- Seat for a caster's slewing ring, in the end of a welded rocking beam. 120 a year.
- It is welded between two beam webs with faces 440 mm apart. Datum: the swivel axis.
- The ring's outer race is 390 mm across and needs centring. Twelve M16 bolts on a 350 mm circle come from below and reach 21 mm past the race.
- Eight more M16 screws, on a 230 mm circle with 24 mm heads, hold the fork to the inner race. They are put in from above, through the pad.
- Two buffers, 125 mm across with M12 studs, stand on top, 142 mm outboard and 150 mm fore and aft.
- Load: 80.5 kN, with the wheels trailing 175 mm behind the axis.

The trail turns 80.5 kN into 14.1 kN m of tilt. On twelve bolts at 350 mm this is at most 4 × 14.1/(12 × 0.35) = 13.4 kN each, which M16 carries easily. Thread length therefore sets the thickness. From 25 mm of S355, a 3 mm recess leaves 22 mm for the 21 mm of bolt, so no bolt end stands up under a buffer.

The pad is 440 mm square, to reach both webs. Its 270 mm opening passes the fork screws, whose heads span 254 mm. The buffers still stand wholly on metal, about 9 mm clear of the opening.

The blank and the opening are laser-cut, and the threads are drilled and tapped. The recess, 390.2 mm across, is milled only after welding, because the ring needs a flat face and welding would pull it out of true. Four small corner holes are for holding the pad down in machining.

The model, in CadQuery:

```python
"""Ring pad, drawn upside down: the face for the slewing ring is z = 0 and looks up. The swivel axis is Z, and +x points outboard."""

import math
import cadquery as cq

SIDES = (-1, 1)
FIXTURE_D = 6.6  # holes by which wide pieces are screwed down for milling
SPIGOT_FIT = 0.1
FORK_T = 25
RING_D = 390
RING_PILOT = 3
RING_PCD = 350
RING_BOLTS = 12
RING_PAD = 440
RING_PAD_HOLE = 270
BUFFER_AT = (142, 150)


def four(x, y):
    return [(i * x, j * y) for i in SIDES for j in SIDES]


def circle_of(count, pcd, start=0):
    turns = [math.radians(start + k * 360 / count) for k in range(count)]
    return [(pcd / 2 * math.cos(a), pcd / 2 * math.sin(a)) for a in turns]


RING_HOLES = circle_of(RING_BOLTS, RING_PCD, 180 / RING_BOLTS)
PAD_FIXTURE = four(190, 190)
BUFFER_HOLES = [(BUFFER_AT[0], s * BUFFER_AT[1]) for s in SIDES]

result = (
    cq.Workplane("XY")
    .rect(RING_PAD, RING_PAD)
    .extrude(-FORK_T)
    .faces(">Z")
    .workplane(origin=(0, 0, 0))
    .cboreHole(RING_PAD_HOLE, RING_D + 2 * SPIGOT_FIT, RING_PILOT)
    .pushPoints(RING_HOLES)
    .hole(16, FORK_T)
    .pushPoints(BUFFER_HOLES)
    .hole(12, FORK_T)
    .pushPoints(PAD_FIXTURE)
    .hole(FIXTURE_D, FORK_T)
)
```
